A robot's sealed hull needs bosses on its sides, to which tracks and brush brackets are screwed. One hull takes 14, so 2,800 a year.

- The hull wall is 5 mm aluminium sheet, welded and then powder-coated. No water may pass it.
- Track frame and brackets seat 32 mm out from the wall's outer face. All seats on a side must lie true to each other after welding.
- Each takes an M6 screw that reaches 19 to 22 mm into the boss.
- At the track, an 11.95 mm pilot, 3 mm long, enters the boss's end and locates the frame.
- Worst load: 164 N across the axis, 75 mm out from the wall.

Since the wall is aluminium and the joint must be tight, the boss is 6061-T6, turned and welded on. A root 11.9 mm in diameter and 4 mm long sits in a hole of the wall and holds the boss in place for welding.

Welding pulls the wall, so the seats must be milled, and thread and socket cut, afterwards, with all bosses in one jig. A body turned to its finished 32 mm would leave nothing to mill, and the seats would stay as far out of true as the wall. So the body is turned 34 mm long; milling in the jig then brings the seats to 32 mm, and their rims are chamfered again. The M6 thread is 25 mm deep and blind: more than 6 mm of metal remains behind the drill point, and the hull stays closed. The socket is 12.2 mm wide and 3.5 mm deep, so the pilot can't bottom.

The body is 20 mm in diameter. At the wall the load gives 164 × 75 / 785 mm³ = 16 MPa, which is low even for metal softened by the weld.

CAD program (CadQuery, mm):

```python
"""Hull spacer, as finished on the hull. The root's inner end is z = 0, the wall's outer face z = 4 and the seat z = 36."""

import cadquery as cq

PITCH = 1  # M6, ISO 261 coarse
CHAMFER = 0.4

TRACK_Y = 305
PLATE_T = 6
FRAME_GAP = 74
INNER_Y = TRACK_Y - FRAME_GAP / 2
SPACER_PILOT = (12, 3)
HULL_Y = 230
HULL_GAP = INNER_Y - PLATE_T - HULL_Y
SPACER_ROOT = (12, 4)
SPACER_D = 20
THREAD_D, THREAD_DEPTH = 6, 25

root_r = (SPACER_ROOT[0] - 0.1) / 2
spacer_r = SPACER_D / 2
wall = SPACER_ROOT[1]
seat = wall + HULL_GAP

# The turned piece, milled to the seat and its rim chamfered
piece = (
    cq.Workplane("XZ")
    .polyline([
        (0, 0),
        (root_r - CHAMFER, 0),
        (root_r, CHAMFER),
        (root_r, wall),
        (spacer_r - CHAMFER, wall),
        (spacer_r, wall + CHAMFER),
        (spacer_r, seat - CHAMFER),
        (spacer_r - CHAMFER, seat),
        (0, seat),
    ])
    .close()
    .revolve(360, (0, 0), (0, 1))
)

# A blind thread, drilled three pitches deeper, with its drill point
thread_r = THREAD_D / 2
drill_r = (THREAD_D - PITCH) / 2
drill_depth = THREAD_DEPTH + 3 * PITCH
thread = (
    cq.Workplane("XZ")
    .polyline([
        (0, seat + 0.5),
        (thread_r, seat + 0.5),
        (thread_r, seat - THREAD_DEPTH),
        (drill_r, seat - THREAD_DEPTH),
        (drill_r, seat - drill_depth),
        (0, seat - drill_depth - 0.6 * drill_r),
    ])
    .close()
    .revolve(360, (0, 0), (0, 1))
)

# The pilot's bore, with its drill point
pilot_r = (SPACER_PILOT[0] + 0.2) / 2
pilot_depth = SPACER_PILOT[1] + 0.5
pilot = (
    cq.Workplane("XZ")
    .polyline([
        (0, seat + 0.5),
        (pilot_r, seat + 0.5),
        (pilot_r, seat - pilot_depth),
        (0, seat - pilot_depth - 0.6 * pilot_r),
    ])
    .close()
    .revolve(360, (0, 0), (0, 1))
)

result = piece.cut(thread).cut(pilot)
```
